Something has to keep the window in the cover of our outdoor flowmeter, and come out again when the glass is changed. It is fitted from behind, by hand, through a 90.2 mm bore.

Measured from the cover's front lip, the bore has a groove from 6.9 to 7.8 mm, 91.4 mm across. Between lip and groove lie the 5 mm glass and two foam gaskets, 80 mm inside and 90 mm outside. They are 1.5 mm thick when free and should end up at about 1 mm each. The opening in the lip is 77 mm, and nothing may show in it.

Under a metre of water the glass pushes back with 0.01 N/mm² x 6,362 mm² = 64 N, besides the foam's own spring. The space is behind the seals but may see condensation, at -30 to 50 °C. Quantity: 3,000 a year.

A ring that springs into the groove needs no screws and no thread in the cover. It is flat, so a laser cuts it from 0.8 mm sheet, which enters the 0.9 mm groove.

Free, it is 91.4 mm across, the size of the groove, and stands 0.6 mm into its wall. To pass the 90.2 mm bore it must lose 1.2 mm in diameter, or about 4 mm at the gap. The gap is 14 mm, so there is travel to spare.

A fitter may squeeze the ends until they meet. That bends the ring, 4.2 mm wide, to about 2 x 2.1 x 190,000 x 14 / (3π x 43.6²) = 620 MPa. Soft stainless would stay bent; spring-hard 301 returns, and it does not rust in condensation.

The 83 mm bore backs the outer 3.5 mm of the gasket and stays out of sight behind the 77 mm opening. Two 1.6 mm eyes beside the gap take pliers, with at least 1.2 mm of metal round them.

The part in build123d (millimetres):

```python
"""Retaining ring."""

from build123d import *

UP = (Align.CENTER, Align.CENTER, Align.MIN)
RING_D = 91.4
RING_BORE = 83
RING_T = 0.8
RING_GAP = 14
RING_EYE = 1.6
RING_EYES = [(42.5, -10), (42.5, 10)]  # for pliers


def tube(outside, bore, length):
    with BuildPart() as part:
        Cylinder(outside / 2, length, align=UP)
        Hole(bore / 2)
    return part.part


with BuildPart() as ring:
    add(tube(RING_D, RING_BORE, RING_T))
    Box(RING_D, RING_GAP, RING_T, align=(Align.MIN, Align.CENTER, Align.MIN), mode=Mode.SUBTRACT)
    with Locations(RING_EYES):
        Hole(RING_EYE / 2)

result = ring.part
```
